The claw of a small arm needs a frame to hang from the forearm and carry its servo and fingers. Origin: the wrist pivot, in the forearm's middle plane. I give forward, sideways and up.

- Forearm: 5 mm thick, rounded to 5.3 mm radius, on an M3 pivot. It comes in from behind, from 29° below this frame's own forward line to 61° above it.
- Levelling rod: M3 pivot 9.5 forward and 18.7 up, the rod's inner face 11.7 to the right, looking forward.
- Servo, shaft down: shaft 31 forward, case 22.8 × 12.2 mm from 14.3 to 37.1 forward. Its ears rest at 10.2 below, with tapping screws 11.8 and 39.6 forward. The case reaches 4.3 mm below the ears' seat.
- Fingers: M3 pivots 12.8 forward and 10.5 to each side, thrust faces 14.9 below. The jaws close from 48 forward onward, level with the servo's seat, and hold upright dowels of 10 to 16 mm.

The stalled servo's gear loads its own shaft and one finger pivot with about 26 N each, in opposite directions. The rod pulls about 2 N; the payload is 30 g. 150 a year.

The 26 N between servo and finger pivot is the largest load, and it lies in one plane. So one flat deck, 4.6 mm thick, holds both the servo and the finger pivots. It also clears the 4.3 mm of case below the seat. The deck is the bed face of a PLA print.

Two cheeks, 4 and 4.5 mm thick, stand on it and straddle the forearm. Raised thrust faces leave 0.1 mm a side, so no loose washers are needed inside the fork.

The levelling rod runs well to one side, so a neck rises from that cheek and thickens outward to meet it. It ends in its own thrust face.

The deck widens round each finger pivot. Its nose ends 47 mm forward, just behind the closed jaws, with a vee 12 mm wide and 3.5 mm deep. Without the vee, a 16 mm dowel between the jaws would run into the nose. The wrist is drilled through both cheeks in one pass, to keep them in line.

CAD program (build123d, mm):

```python
"""Claw bracket. The wrist pivot is the y axis; forward is -x, up is +z, and the levelling rod is on the +y side."""

import math
from build123d import *

FRONT_L, FRONT_ANGLE = 21, 123  # levelling pivots over elbow and wrist
CLAW_TILT = 6  # nose down
PIVOT_HOLE = 3.1
EAR_PILOT = 1.6
LEAD_IN = 0.4  # chamfer at the mouths of bores and of the servo's seat
PLAY = 0.1  # left along a pivot, beside each boss or washer that lies between two links
BOSS_D, BOSS_H = 9.6, 0.5  # printed thrust faces between the links
GAP = BOSS_H + PLAY
SERVO_L = 22.8
SERVO_W = 12.2
SERVO_END = 6.1  # from the output to the lead's end of the case
SERVO_MID = SERVO_END - SERVO_L / 2
EAR_PITCH = 27.8
EAR_X = (SERVO_MID - EAR_PITCH / 2, SERVO_MID + EAR_PITCH / 2)
SEAT_PLAY = 0.5
SEAT_L, SEAT_W = SERVO_L + SEAT_PLAY, SERVO_W + SEAT_PLAY
FOREARM_T, FOREARM_Y = 5, -1  # thickness, and place across the whole arm; in the bracket the forearm's middle plane is y = 0
PLATE_T = 8
FOREARM_FAR = FOREARM_Y + FOREARM_T / 2
PLATE_NEAR = FOREARM_FAR + GAP
PLATE_FAR = PLATE_NEAR + PLATE_T
DECK_TOP, DECK_T, NOSE_X, NOSE_L = -10.2, 4.6, -47, 6.5
DECK_W, NOSE_W = 19, 15
PALM_W, PALM_DEPTH = 12, 3.5  # vee in the nose, which lets round work in between the jaws
WRIST_CHEEK_R, WRIST_HEEL, WRIST_FILLET = 5.8, 3.5, 2.5
WRIST_CHEEK_T, WRIST_FAR_T = 4, 4.5
NECK_EYE_R, NECK_CREASE, NECK_SET_BACK, NECK_BOSS = 5.3, 11.5, 1.5, 0.5  # neck up to the levelling pivot
CLAW_SERVO_X = -31
MODULE = 1.5
PINION_TEETH = 10
WHEEL_TEETH = 18
SECTOR_TEETH = 14
FINGER_Y = MODULE * SECTOR_TEETH / 2
GEAR_CENTRES = MODULE * (PINION_TEETH + WHEEL_TEETH) / 2
MESH_ANGLE = 180 - math.degrees(math.asin(FINGER_Y / GEAR_CENTRES))  # from the near finger's pivot to the servo
FINGER_X = CLAW_SERVO_X - GEAR_CENTRES * math.cos(math.radians(MESH_ANGLE))
FINGER_HUB_R = 6.5
DOWN = (Align.CENTER, Align.CENTER, Align.MAX)
UP = (Align.CENTER, Align.CENTER, Align.MIN)


def polar(length, angle, start=(0, 0)):
    return (start[0] + length * math.cos(math.radians(angle)), start[1] + length * math.sin(math.radians(angle)))


NECK_ANGLE = FRONT_ANGLE - CLAW_TILT
NECK_EYE = polar(FRONT_L, NECK_ANGLE)
WRIST_IN = FOREARM_T / 2 + GAP
NECK_FAR = PLATE_FAR - FOREARM_Y


def tapered(a, ra, b, rb):
    """Two round ends with straight flanks."""
    along = math.degrees(math.atan2(b[1] - a[1], b[0] - a[0]))
    off = math.degrees(math.acos((ra - rb) / math.dist(a, b)))
    with BuildSketch() as bar:
        with BuildLine():
            ThreePointArc(polar(ra, along + off, a), polar(-ra, along, a), polar(ra, along - off, a))
            Line(polar(ra, along - off, a), polar(rb, along - off, b))
            ThreePointArc(polar(rb, along - off, b), polar(rb, along, b), polar(rb, along + off, b))
            Line(polar(rb, along + off, b), polar(ra, along + off, a))
        make_face()
    return bar.sketch


def boss():
    """A thrust face on z = 0; its flank leads the next link in, and prints on an upright wall."""
    with BuildPart() as face:
        Cone(BOSS_D / 2, BOSS_D / 2 - BOSS_H, BOSS_H, align=UP)
    return face.part


def bore(d, length):
    """A through hole from z = 0 up, with a lead-in at both ends."""
    with BuildPart() as hole:
        with BuildSketch(Plane.XZ):
            Polygon((0, 0), (d / 2 + LEAD_IN, 0), (d / 2, LEAD_IN), (d / 2, length - LEAD_IN), (d / 2 + LEAD_IN, length), (0, length), align=None)
        revolve(axis=Axis.Z)
    return hole.part


def seat_mouth(length, width):
    """The lead-in of a servo's seat, below z = 0."""
    with BuildPart() as mouth:
        with BuildSketch():
            Rectangle(length + 2 * LEAD_IN, width + 2 * LEAD_IN)
        extrude(amount=-LEAD_IN, taper=45)
    return mouth.part


def across(y):
    """An upright plane at y, for sketches in (x, z); its normal points to the near side, -y."""
    return Plane.XZ.offset(-y)


deck_z, far = DECK_TOP - DECK_T, WRIST_IN + WRIST_FAR_T
neck_near = WRIST_IN - NECK_BOSS
neck = Plane((0, 0, 0), x_dir=Plane.XZ.from_local_coords(polar(1, NECK_ANGLE)), z_dir=Plane.XZ.from_local_coords(polar(1, NECK_ANGLE + 90)))
with BuildPart() as bracket:
    # Neck: it leans in toward its eye, and thickens out to the levelling rod
    with BuildSketch(across(NECK_FAR)):
        add(tapered((0, 0), WRIST_CHEEK_R - 0.2, NECK_EYE, NECK_EYE_R))
    extrude(amount=NECK_FAR - neck_near)
    with BuildSketch(neck):
        eye = FRONT_L - NECK_EYE_R
        Polygon((0, WRIST_IN + NECK_SET_BACK), (NECK_CREASE, WRIST_IN + NECK_SET_BACK), (eye, WRIST_IN), (2 * FRONT_L, WRIST_IN), (2 * FRONT_L, NECK_FAR), (eye - 1, NECK_FAR), (WRIST_CHEEK_R, far), (0, far), align=None)
    extrude(amount=FRONT_L, both=True, mode=Mode.INTERSECT)
    with BuildSketch(across(WRIST_IN)):
        with Locations(NECK_EYE):
            Circle(NECK_EYE_R - NECK_BOSS)
    extrude(amount=NECK_BOSS)
    # Cheeks on both sides of the forearm
    toe, heel = -WRIST_CHEEK_R - WRIST_FILLET, [(WRIST_CHEEK_R - WRIST_HEEL, deck_z), (WRIST_CHEEK_R, deck_z + WRIST_HEEL)]
    for y, thickness in ((-WRIST_IN, WRIST_CHEEK_T), (far, WRIST_FAR_T)):
        with BuildSketch(across(y)) as cheek:
            with BuildLine():
                ThreePointArc((WRIST_CHEEK_R, 0), (0, WRIST_CHEEK_R), (-WRIST_CHEEK_R, 0))
                Line((-WRIST_CHEEK_R, 0), (-WRIST_CHEEK_R, DECK_TOP + WRIST_FILLET))
                RadiusArc((-WRIST_CHEEK_R, DECK_TOP + WRIST_FILLET), (toe, DECK_TOP), WRIST_FILLET)
                Polyline((toe, DECK_TOP), (toe, deck_z), *heel, (WRIST_CHEEK_R, 0))
            make_face()
            fillet([cheek.vertices().sort_by_distance((*corner, 0))[0] for corner in heel], WRIST_HEEL)
        extrude(amount=thickness)
    # Thrust faces against the forearm and the levelling rod
    for centre, y, turn in (((0, 0), WRIST_IN, 0), ((0, 0), -WRIST_IN, 180), (NECK_EYE, NECK_FAR, 180)):
        with Locations(across(y)):
            with Locations(centre):
                add(boss(), rotation=(turn, 0, 0))
    # Deck, with a lobe at each finger's pivot
    with BuildSketch(Plane.XY.offset(deck_z)):
        half = [(NOSE_X, PALM_W / 2), (NOSE_X, NOSE_W / 2), (NOSE_X + NOSE_L, DECK_W / 2), (FINGER_X, DECK_W / 2), (-WRIST_CHEEK_R, DECK_W / 2), (0, WRIST_IN + WRIST_CHEEK_T)]
        Polygon((NOSE_X + PALM_DEPTH, 0), *[(x, -y) for x, y in half], *reversed(half), align=None)
        with Locations((FINGER_X, -FINGER_Y), (FINGER_X, FINGER_Y)):
            Circle(FINGER_HUB_R)
    extrude(amount=DECK_T)
    # Seat for the MG90S case, and pilots for its ear screws
    with Locations((CLAW_SERVO_X - SERVO_MID, 0, DECK_TOP)):
        Box(SEAT_L, SEAT_W, DECK_T, align=DOWN, mode=Mode.SUBTRACT)
        add(seat_mouth(SEAT_L, SEAT_W), mode=Mode.SUBTRACT)
    with Locations(*[(CLAW_SERVO_X - x, 0, DECK_TOP) for x in EAR_X]):
        Hole(EAR_PILOT / 2, DECK_T)
    with Locations((FINGER_X, -FINGER_Y, deck_z), (FINGER_X, FINGER_Y, deck_z)):
        add(bore(PIVOT_HOLE, DECK_T), mode=Mode.SUBTRACT)
    for centre, y, length in (((0, 0), BOSS_H - WRIST_IN, WRIST_CHEEK_T + BOSS_H), ((0, 0), far, WRIST_FAR_T + BOSS_H), (NECK_EYE, NECK_FAR + BOSS_H, NECK_FAR + BOSS_H - neck_near)):
        with Locations(across(y)):
            with Locations(centre):
                add(bore(PIVOT_HOLE, length), mode=Mode.SUBTRACT)

result = bracket.part
```
